- Cradles the knee of a raised glass extractor, so that both hands are free to change the flask below.
- It sits on a steel tab, 9 × 2.5 mm, pushed on from the free end. Datum, mm: middle of that end's upper edge; x right, y back toward the root, z up.
- The knee is a 14 mm glass tube bent to a centre-line radius of 21. Its underside should rest at x 1.5, y 2.3, z 6.3. There the tube rises backward at 30° and is turned 25° anticlockwise, seen from above.
- The glass swings in from the right, 6 higher, and is then set down.
- Load: 36 N. Glass up to 80 °C, with solvent vapour about.
- With the extractor down, its upright tube begins at x 11.
- 1,800 a year; pads must come off for cleaning.

Glass on a bare steel edge would chip, and would slide down the 30° slope of the knee. Moulded silicone is soft, grips the glass and bears 80 °C.

The top is cut to the slope of the tube and has a groove turned by the same 25°. The groove's radius is 8 mm for a tube of 7, so the knee finds its place without an exact aim. It is 2.5 mm deep, less than the 6 mm by which the glass is held higher as it swings in. The knee is curved and the groove straight; the rubber gives way and spreads the load. More than 3 mm of it lies between glass and tab.

The slot measures 8.8 × 2.3 mm, 0.2 mm tighter than the tab each way, so the pad holds by its own squeeze and pulls off by hand. A 2 mm wall closes its front end and covers the tab's edge.

At 17 mm wide, the pad stays 2.5 mm clear of the seated extractor's upright tube.

The model, in FreeCAD:

```python
"""Rest pad. The origin is the middle of the pad's length and width, level with the tab's upper face: 5 mm behind the brief's datum. The axes run the same way."""

import FreeCAD as App
import Part
from FreeCAD import Vector

HOLDER_T = 2.5
REST_LIFT = 50
REST_TWIST = 25
REST_SLOPE = 30
REST_GROOVE = 2.5
REST_X, REST_Y, REST_Z, REST_PAD, REST_WALL = -18, 38, 351.5, (17, 14), 2
TAB_W = 9
TAB_END = REST_Y - REST_PAD[1] / 2 + REST_WALL
BULB_Z = 190
FLASK_TOP = 96
EXTRACTOR_Z = BULB_Z + FLASK_TOP
BYPASS_D = 14
BYPASS_R = 21
BYPASS_Y = 46
BYPASS_Z = (25, 190)
KNEE = (App.Placement(Vector(-REST_X, -REST_Y, EXTRACTOR_Z + REST_LIFT - REST_Z), App.Rotation(Vector(0, 0, 1), REST_TWIST))
        * App.Placement(Vector(0, BYPASS_Y - BYPASS_R, BYPASS_Z[0] + BYPASS_R), App.Rotation(Vector(1, 0, 0), REST_SLOPE))
        * App.Placement(Vector(0, 0, -BYPASS_R - BYPASS_D / 2), App.Rotation()))
REST_SLOT = Part.makeBox(TAB_W - 0.2, 40, HOLDER_T - 0.2,
                         Vector(-(TAB_W - 0.2) / 2, TAB_END - REST_Y, -HOLDER_T + 0.1))

groove = BYPASS_D / 2 + 1
part = Part.makeBox(REST_PAD[0], REST_PAD[1], 30,
                    Vector(-REST_PAD[0] / 2, -REST_PAD[1] / 2, -HOLDER_T - REST_WALL))
part = part.makeFillet(3, [e for e in part.Edges if e.BoundBox.ZLength > 1])
above = Part.makeBox(100, 100, 100, Vector(-50, -50, REST_GROOVE))
part = part.cut(above.transformed(KNEE.toMatrix()))
bypass = Part.makeCylinder(groove, 40, Vector(0, -20, groove), Vector(0, 1, 0))
part = part.cut(bypass.transformed(KNEE.toMatrix()))
part = part.cut(REST_SLOT)

result = part.removeSplitter()
Part.show(result)
```
